The hub joins an elbow's output shaft to the forearm strap, through a bolt that can be drawn to let the strap swing. Zero is the bearing's outer face; angles are seen from outside.

- Shaft: 21.96 mm square at −18°, corners 24.7 mm, up to 6.8.
- Bearing: inner ring to 27.2 mm diameter, at 0. It lies behind a 29.6 mm housing bore that ends at 1.0.
- Strap: 33 mm bore from 2.35 to 7.0, with a 34.9 mm recess from 1.5 to 2.35. It must stay on axially.
- Cap plate, 51 mm, pressed on at 7.1 by screws in the shaft.
- Bolt: 4.95 wide, 4.5 to 7.0, along −18°. Its tip, with 0.5 chamfers, is at radius 11 locked and 14.5 drawn; then it swings 30° anticlockwise.
- Three 1 mm wires leave the shaft at −45°, below 4.5.

20 N m either way, sweat, 100 a year.

The hub is turned from both sides, from stainless 17-4PH bar in condition H1150. The square and wire slot are then milled from the inner side, the bolt's notch from the outer.

A 27.6 mm boss reaches into the housing bore and bears on the bearing's inner ring, so the cap's screws clamp cap, hub and ring together. With a plain edge the boss would overhang the ring by 0.2 mm all round and could rub the bearing's seal, so a 0.3 mm chamfer brings its face down to 27.0 mm. The strap turns on a 32.95 mm journal. A 34.6 mm lip behind it and the cap in front keep it on, with 0.15 mm of end play.

The notch is 5 mm wide and 2.6 mm deep. Beyond 14.2 mm radius it widens into a 30 degree sector, 0.3 mm clear of the drawn bolt's tip, and the sector's ends limit the swing. No end mill can cut the sector's far inner corner sharp: it has a 0.75 mm radius, from a 1.5 mm cutter, which the bolt's chamfer clears.

The sector costs bearing length on one side. Clockwise load has the notch's full flank. Anticlockwise load has only 11.5 to 14.0 mm along the bolt, where the 14.2 mm arc cuts the flank off: 20 / 0.01275 = 1,570 N on 2.5 × 2.5 mm, or 250 MPa. Annealed 303 yields at about 240 MPa, so in that steel the flank would dent at full load and the latch would gain play. 17-4PH in condition H1150 yields at 725 MPa, 2.9 times the pressure on the flank. It resists sweat no worse than 303, and bar bought in that condition needs no heat treatment after machining.

The wires leave through a radial slot 4 mm wide.

The part in CadQuery (millimetres):

```python
"""Drive hub, of stainless 17-4PH H1150. Sits on the output shaft's square; the drive strap turns on it while the bolt is drawn back.

z points outward along the elbow's axis; the bearing's outer face, the brief's zero, is at z = 26."""

import math
import cadquery as cq

SQUARE = 22
SQUARE_ROUND = 24.7
SQUARE_FROM = 26
WIRE_ANGLE = -45
WIRE_SLOT = 4
STRAP_IN = 27.5
STRAP_OUT = 33
STOP_GROOVE_FLOOR = STRAP_IN + 3
CAP_AT = 33.1
KEY_ANGLE = -18
KEY_T = 2.5
BOLT_W = 5
BOLT_TRAVEL = 3.5
FREE_SWING = 30
DRIVE_HUB_D, HUB_LIP_D, HUB_LIP = 33, 34.6, (27.3, 28.3)


def polar(r, angle):
    return r * math.cos(math.radians(angle)), r * math.sin(math.radians(angle))


def corners(profile):
    """(radius, z) corners of a profile given as (diameter, z) or (diameter, z, chamfer)."""
    points, out = [cq.Vector(p[0] / 2, p[1]) for p in profile], []
    for k, (row, p) in enumerate(zip(profile, points)):
        near = (points[k - 1], points[(k + 1) % len(points)])
        out += [p + (q - p).normalized() * row[2] for q in near] if len(row) > 2 else [p]
    return [(p.x, p.y) for p in out]


KEY_FLOOR = STRAP_OUT - KEY_T
HUB_BOSS_D, HUB_JOURNAL, HUB_CORE, HUB_LEAD, SWING_R = 27.6, DRIVE_HUB_D - 0.05, 20, SQUARE_ROUND + 0.9, SQUARE / 2 + BOLT_TRAVEL - 0.3
DRIVE_HUB = [(HUB_CORE, SQUARE_FROM + (HUB_LEAD - HUB_CORE) / 4), (HUB_LEAD, SQUARE_FROM), (HUB_BOSS_D, SQUARE_FROM, 0.3), (HUB_BOSS_D, HUB_LIP[0]), (HUB_LIP_D, HUB_LIP[0], 0.2), (HUB_LIP_D, HUB_LIP[1], 0.2),
             (HUB_JOURNAL, HUB_LIP[1]), (HUB_JOURNAL, CAP_AT, 0.4), (HUB_CORE, CAP_AT)]


def hub_square():
    height = CAP_AT - SQUARE_FROM
    plane = cq.Workplane("XY", origin=(0, 0, SQUARE_FROM))
    return (
        plane.rect(SQUARE, SQUARE).extrude(height)
        .intersect(plane.circle(SQUARE_ROUND / 2 + 0.3).extrude(height))
        .edges("|Z").fillet(2.5)
        .rotate((0, 0, 0), (0, 0, 1), KEY_ANGLE)
    )


def hub_notch():
    """The notch in which the bolt locks, and the sector in which its drawn-back tip swings."""
    height = CAP_AT - KEY_FLOOR
    plane = cq.Workplane("XY", origin=(0, 0, KEY_FLOOR))
    last = polar(math.hypot(SWING_R + 4, BOLT_W / 2), FREE_SWING + math.degrees(math.atan2(BOLT_W / 2, SWING_R + 4)))
    swing = FREE_SWING + math.degrees(math.asin(BOLT_W / 2 / SWING_R))
    sector = (
        plane.moveTo(SWING_R, 0)
        .lineTo(SWING_R + 6, 0)
        .lineTo(*last)
        .lineTo(*polar(SWING_R, swing))
        .threePointArc(polar(SWING_R, swing / 2), (SWING_R, 0))
        .close()
        .extrude(height)
        .edges("|Z").edges("<X").fillet(0.75)  # the sector's far inner corner, for a 1.5 cutter
    )
    slot = plane.center(SQUARE / 2 - 3, 0).box(SWING_R - 2, BOLT_W, height, centered=(False, True, False))
    return sector.union(slot).rotate((0, 0, 0), (0, 0, 1), KEY_ANGLE)


wire_slot = (
    cq.Workplane("XY", origin=(0, 0, SQUARE_FROM))
    .center(*polar(SWING_R, WIRE_ANGLE))
    .slot2D(2 * (HUB_LIP_D / 2 + 2 - SWING_R) + WIRE_SLOT, WIRE_SLOT, WIRE_ANGLE)
    .extrude(STOP_GROOVE_FLOOR - SQUARE_FROM)
)

result = (
    cq.Workplane("XZ")
    .polyline(corners(DRIVE_HUB)).close()
    .revolve(360, (0, 0, 0), (0, 1, 0))
    .cut(hub_square())
    .cut(wire_slot)
    .cut(hub_notch())
)
```
